A servo motor bolts to its machine by this end shield, which also carries the main bearing. All depths are from the mounting face.
1. Machine: spigot 180 j6, 4 mm high; four 14 mm holes on a 215 mm circle; M12 bolts with 24 mm washers come from behind.
2. Bearing 80 x 18 mm, front face at 16 mm, radial load 2.3 kN. A cap behind it is drawn up by four M5 screws from the front, on an 89 mm circle, and lined up by a 4 mm dowel on that circle.
3. Shaft 40 mm; a 62 mm seal runs on a face at 7 mm.
4. Housing: 192 mm square, joint at 71 mm, mouth 182 mm, four M8 threads on the 215 mm circle.
5. Winding ends, 156 mm across, reach forward to 52 mm.
6. M8 lifting eye on top, at 16 mm.
7. Coolant spray; peak torque 140 Nm.
8. 3,000 a year. The shop has no back spot-facer.

The flange corners are thick and the web is thin. Pressure casting would leave pores in those corners, so I pour A356 in a gravity die, with two slides for the corner pockets.

Bolts enter through these pockets. A disc cutter of 80 mm reaches in from the side and mills the seats at 10 mm, which stands in for back spot-facing. The M8 tie screws pass through the 14 mm holes, since their heads are 13 mm, and seat at 60 mm. One drilling axis serves both.

A 5 mm web and eight 5 mm ribs tie the bearing hub to the rim, and the room round the hub clears the winding. The bearing bore is 80.02 mm. The hub's rear face stops at 35.7 mm, and holes beside the bore take the cap's screws and dowel. Spot faces 1 mm deep sink sealing rings under the screw heads. The pilot has a groove for a 2 mm O-ring.

The part in CadQuery (millimetres):

```python
"""Front shield."""

import math
import cadquery as cq

SQUARE, CORNER = 192, 21
HALF = SQUARE / 2
Z_HOUSING = 71
STOCK = 1  # on the turned faces of the castings
CORE_DRAFT = 1.5
SKIN = 3  # closes a cored hole until it is drilled
LEAD = 0.8  # lead-in chamfers
PITCH = {2.5: 0.45, 3: 0.5, 4: 0.7, 5: 0.8, 6: 1, 8: 1.25, 12: 1.75}
CLEAR = {2.5: 2.9, 3: 3.4, 4: 4.5, 5: 5.5, 8: 9}
FLANGE_PCD, FLANGE_HOLE, SPIGOT_D, SPIGOT_H = 215, 14, 180, 4
DISH_D, Z_DISH, WEB, FLANGE_EDGE = 171, 9, 5, 1
FACE_D, CORNER_BEVEL = 235, 4  # the flange's corners are bevelled on the lathe
PLATEAU_D, Z_PLATEAU, EJECTOR_D = 106, 7, 10
NOSE_D, Z_NOSE = 78, 5
SEAL_RECESS_D, Z_SEAL_FACE = 64, 7  # depth
Z_BAND, BAND_STEP, SIDE_STEP = 66, 1, 1.8  # the slides of the die end at this band
POCKET_FLOOR, POCKET_FROM, POCKET_TO, POCKET_R = 95, 12, 58, 4
Z_FRONT_SEAT = 60
BOLT_SEAT_D, Z_BOLT_SEAT = 26, 10  # square seats behind the flange for M12 bolts with washers ISO 7089, to DIN 974
SEAT_CUTTER_D, SEAT_CUTTER_W = 80, 6  # a disc cutter mills them from the side, in place of a back spot-facer
EYE_X = 39
Z_EYE = 16
EYE_BOSS_D = 20
EYE_DEPTH = 15
CAP_PCD = 89
WASHER_D, WASHER_T = 9, 1  # sealing rings DIN 7603, sunk under the bearing cap's screws
PILOT_D, PILOT_H, PILOT_PLAY, ROOM_D = 182, 8, 0.08, 171
GROOVE_D = 178.8
GROOVE_W = 2.7
GROOVE_AT = 3.5
RIB, RIBS = 5, 8
FRONT_BEARING, Z_FRONT_BEARING = (40, 80, 18), 16
Z_SHOULDER = Z_FRONT_BEARING + FRONT_BEARING[2]
HUB_WALL, RELIEF_D, Z_RELIEF, SHAFT_WAY = 6, 68, 12, 41
CAP_NOSE = 2
Z_CAP = Z_SHOULDER + CAP_NOSE
Z_HUB = Z_CAP - 0.3  # the cap stays clear of the hub, so that its screws squeeze the outer ring
GUIDE_HOLE = 4.2
GUIDE_DEPTH = 11
GUIDE_ANGLE = 90
SEAT_PLAY = 0.02  # H6


def tan(degrees):
    return math.tan(math.radians(degrees))


def polar(r, degrees):
    return r * math.cos(math.radians(degrees)), r * math.sin(math.radians(degrees))


def on_diagonals(pcd):
    return [polar(pcd / 2, 45 + 90 * k) for k in range(4)]


def level(z):
    return cq.Workplane("XY", origin=(0, 0, z))


def turned_on_top(x, z, y, points):
    """An (r, y) outline revolved about an axis square to the top face, with y pointing out of it."""
    return cq.Workplane("XY", origin=(x, y, z)).polyline(points).close().revolve(360, (0, 0, 0), (0, 1, 0))


def half_section(points, round_at=(), radius=0):
    """A closed (r, z) outline, rounded at the points numbered in round_at."""
    section = cq.Sketch().polygon([*points, points[0]])
    for k in round_at:
        section = section.vertices(cq.selectors.NearestToPointSelector((*points[k], 0))).fillet(radius).reset()
    return cq.Workplane("XZ").placeSketch(section)


def turned(points, round_at=(), radius=0):
    """A half section revolved about z."""
    return half_section(points, round_at, radius).revolve(360, (0, 0, 0), (0, 1, 0))


def drill_depth(d, depth):
    """How deep the tap drill's full diameter goes under a thread of that depth."""
    return depth + round(1.6 * PITCH[d] + 0.05, 1)


def tap_drill(d):
    return {2.5: 2.05, 8: 6.8, 12: 10.2}.get(d, d - PITCH[d])


def tapped_hole(d, depth, point=140):
    """The outline of a blind thread from 0 downward, with the tap drill's hole under it."""
    r, floor = tap_drill(d) / 2, drill_depth(d, depth)
    return [(0, 0), (d / 2, 0), (d / 2, -depth), (r, -depth), (r, -floor), (0, -floor - r / tan(point / 2))]


def pilot_outline(z, way):
    """(r, z) along a shield's pilot, from its end to the joint face at z; way is the side it stands on."""
    r, end = (PILOT_D - PILOT_PLAY) / 2, z + way * PILOT_H
    return [(r - LEAD, end), (r, end - way * LEAD), (r, z)]


def rim_cut(outline, way):
    """What is turned off the end of a spigot, round it and from the face that it stands on."""
    (_, end), (_, foot), inside = outline[0], outline[-1], ROOM_D / 2 - 2
    return turned([(inside, end), *outline, (SQUARE, foot), (SQUARE, end + way * STOCK), (inside, end + way * STOCK)])


def groove_cut(z, way):
    z0, z1 = z + way * GROOVE_AT - GROOVE_W / 2, z + way * GROOVE_AT + GROOVE_W / 2
    return turned([(GROOVE_D / 2, z0), (SQUARE / 2, z0), (SQUARE / 2, z1), (GROOVE_D / 2, z1)])


def ribs(r0, r1, z, amount):
    return level(z).polarArray((r0 + r1) / 2, 0, 360, RIBS).rect(r1 - r0, RIB).extrude(amount, taper=CORE_DRAFT)


R_FRONT_SEAT = (FRONT_BEARING[1] + SEAT_PLAY) / 2
FRONT_BORE = [(R_FRONT_SEAT + LEAD, Z_HUB), (R_FRONT_SEAT, Z_HUB - LEAD), (R_FRONT_SEAT, Z_FRONT_BEARING),
              (RELIEF_D / 2, Z_FRONT_BEARING), (RELIEF_D / 2, Z_RELIEF), (SHAFT_WAY / 2, Z_RELIEF), (SHAFT_WAY / 2, Z_SEAL_FACE)]
FLANGE_OUTLINE = [(SPIGOT_D / 2 - LEAD, -SPIGOT_H), (SPIGOT_D / 2, LEAD - SPIGOT_H), (SPIGOT_D / 2, 0)]
HUB_REACH, SPOT_D = CAP_PCD / 2 + 8, WASHER_D + 0.5
CORNER_OUTLINE = [(FACE_D / 2, 0), (FACE_D / 2 + CORNER_BEVEL, CORNER_BEVEL)]
SEAT_CUTTER_PCD, GUIDE_AT = FLANGE_PCD - BOLT_SEAT_D + SEAT_CUTTER_D, polar(CAP_PCD / 2, GUIDE_ANGLE)


def corner_pocket():
    """The way to one mounting bolt, square to the x axis."""
    lean = 40 * tan(2)
    corners = [(POCKET_FLOOR, POCKET_FROM), (POCKET_FLOOR + 40, POCKET_FROM - lean), (POCKET_FLOOR + 40, POCKET_TO + lean), (POCKET_FLOOR, POCKET_TO)]
    return half_section(corners, (0, 3), POCKET_R).extrude(60, both=True)


def shield_section(z, inset=0.0):
    """The front shield's sides lean away from the ridge where the two slides of its die meet."""
    ridge, side, top, flat = HALF - inset, HALF - SIDE_STEP - inset, HALF - BAND_STEP - inset, HALF - BAND_STEP - CORNER - inset * tan(22.5)
    right = [(flat, -top), (side, side - top - flat), (ridge - 0.25, -0.7), (ridge, 0), (ridge - 0.25, 0.7), (side, flat + top - side), (flat, top)]
    outline = right + [(-x, -y) for x, y in right]
    return cq.Wire.makePolygon([cq.Vector(x, y, z) for x, y in outline], close=True)


def front_shield_casting():
    side, front, rear, floor = HALF - BAND_STEP, -SPIGOT_H - STOCK, Z_HOUSING + PILOT_H + STOCK, Z_DISH + WEB
    seat, hub, slope = FRONT_BEARING[1] / 2 - STOCK, FRONT_BEARING[1] / 2 + HUB_WALL, tan(CORE_DRAFT)
    sections = [shield_section(-STOCK, FLANGE_EDGE + STOCK), shield_section(FLANGE_EDGE - FLANGE_EDGE, FLANGE_EDGE), shield_section(Z_BAND)]
    sections[1] = shield_section(FLANGE_EDGE)
    shield = cq.Workplane(obj=cq.Solid.makeLoft(sections, True))
    octagon = cq.Sketch().rect(SQUARE, SQUARE).vertices().chamfer(CORNER).reset()
    shield = shield.union(level(Z_BAND).placeSketch(octagon).extrude(Z_HOUSING + STOCK - Z_BAND, taper=CORE_DRAFT))
    pocket = corner_pocket()
    for k in range(4):
        shield = shield.cut(pocket.rotate((0, 0, 0), (0, 0, 1), 45 + 90 * k))
    shield = shield.union(turned_on_top(EYE_X, Z_EYE, side, [(0, 0), (EYE_BOSS_D / 2, 0), (EYE_BOSS_D / 2 + 0.5, -14), (0, -14)]))
    # spigot and pilot
    shield = shield.union(turned([(0, front), (SPIGOT_D / 2 + STOCK, front), (SPIGOT_D / 2 + STOCK + 0.2, 0), (0, 0)]))
    shield = shield.union(turned([(0, Z_HOUSING), (PILOT_D / 2 + STOCK + 0.3, Z_HOUSING), (PILOT_D / 2 + STOCK, rear), (0, rear)]))
    # dish with the plateau and the nose for the shaft seal
    dish = [(0, front), (DISH_D / 2, front), (DISH_D / 2 - 1, Z_DISH), (PLATEAU_D / 2 + 1.5, Z_DISH), (PLATEAU_D / 2 - 0.5, Z_PLATEAU),
            (NOSE_D / 2 + 0.3, Z_PLATEAU), (NOSE_D / 2, Z_NOSE - STOCK), (SEAL_RECESS_D / 2 - STOCK, Z_NOSE - STOCK),
            (SEAL_RECESS_D / 2 - STOCK - 0.2, Z_SEAL_FACE - STOCK), (0, Z_SEAL_FACE - STOCK)]
    shield = shield.cut(turned(dish, (2, 3, 4), 2.5))
    ejectors = [polar((NOSE_D + PLATEAU_D) / 4 - 0.7, 90 * k) for k in range(4)]
    shield = shield.cut(level(Z_PLATEAU).pushPoints(ejectors).circle(EJECTOR_D / 2).extrude(0.3, taper=CORE_DRAFT))
    # room for the end turns, round the bearing hub
    room = [(0, rear), (ROOM_D / 2, rear), (ROOM_D / 2 - (rear - floor) * slope, floor), (hub + 0.7, floor), (hub, Z_HUB + STOCK),
            (seat + 0.3, Z_HUB + STOCK), (seat - 0.3, Z_FRONT_BEARING + STOCK), (RELIEF_D / 2 - STOCK, Z_FRONT_BEARING + STOCK),
            (RELIEF_D / 2 - STOCK - 0.3, Z_RELIEF + STOCK), (SHAFT_WAY / 2 - STOCK, Z_RELIEF + STOCK),
            (SHAFT_WAY / 2 - STOCK - 0.3, Z_SEAL_FACE - STOCK + SKIN), (0, Z_SEAL_FACE - STOCK + SKIN)]
    shield = shield.cut(turned(room, (2, 3), 3))
    shield = shield.union(ribs(hub - 2, ROOM_D / 2 + 1, floor - 1, 17))
    bosses = [*on_diagonals(CAP_PCD + 3), polar(CAP_PCD / 2 + 1.5, GUIDE_ANGLE)]
    shield = shield.union(level(floor - 1).pushPoints(bosses).circle(5.8).extrude(Z_HUB + STOCK - floor + 1, taper=CORE_DRAFT))
    return shield.cut(
        level(-STOCK).pushPoints(on_diagonals(FLANGE_PCD)).circle(FLANGE_HOLE / 2 - STOCK).extrude(POCKET_FROM - SKIN, taper=CORE_DRAFT)
    )


shield = (
    front_shield_casting()
    .cut(rim_cut(pilot_outline(Z_HOUSING, 1), 1))
    .cut(groove_cut(Z_HOUSING, 1))
    .cut(turned([(0, Z_HUB + STOCK), (HUB_REACH, Z_HUB + STOCK), (HUB_REACH, Z_HUB), *FRONT_BORE, (0, Z_SEAL_FACE)]))
    .cut(rim_cut(FLANGE_OUTLINE, -1))
    .cut(turned([*CORNER_OUTLINE, (FACE_D / 2 + CORNER_BEVEL, 0)]))
    .cut(turned([(0, 0), (NOSE_D / 2 + 2, 0), (NOSE_D / 2 + 2, Z_NOSE), (SEAL_RECESS_D / 2, Z_NOSE), (SEAL_RECESS_D / 2, Z_SEAL_FACE), (0, Z_SEAL_FACE)]))
    # each mounting hole goes on across its pocket and spot-faces the tie screw's seat
    .cut(level(0).pushPoints(on_diagonals(FLANGE_PCD)).circle(FLANGE_HOLE / 2).extrude(Z_FRONT_SEAT))
    .cut(level(0).pushPoints(on_diagonals(FLANGE_PCD)).circle(CLEAR[8] / 2).extrude(Z_HOUSING))
    .cut(level(Z_BOLT_SEAT).pushPoints(on_diagonals(SEAT_CUTTER_PCD)).circle(SEAT_CUTTER_D / 2).extrude(SEAT_CUTTER_W))
    .copyWorkplane(level(Z_HUB))
    .pushPoints([GUIDE_AT])
    .cskHole(GUIDE_HOLE, GUIDE_HOLE + 2 * LEAD, 90, depth=GUIDE_DEPTH)
    .cut(level(0).pushPoints(on_diagonals(CAP_PCD)).circle(CLEAR[5] / 2).extrude(Z_HUB))
    .cut(level(0).pushPoints(on_diagonals(CAP_PCD)).circle(SPOT_D / 2).extrude(Z_PLATEAU + WASHER_T))
    .cut(turned_on_top(EYE_X, Z_EYE, HALF - BAND_STEP, tapped_hole(8, EYE_DEPTH)))
)

result = shield
```
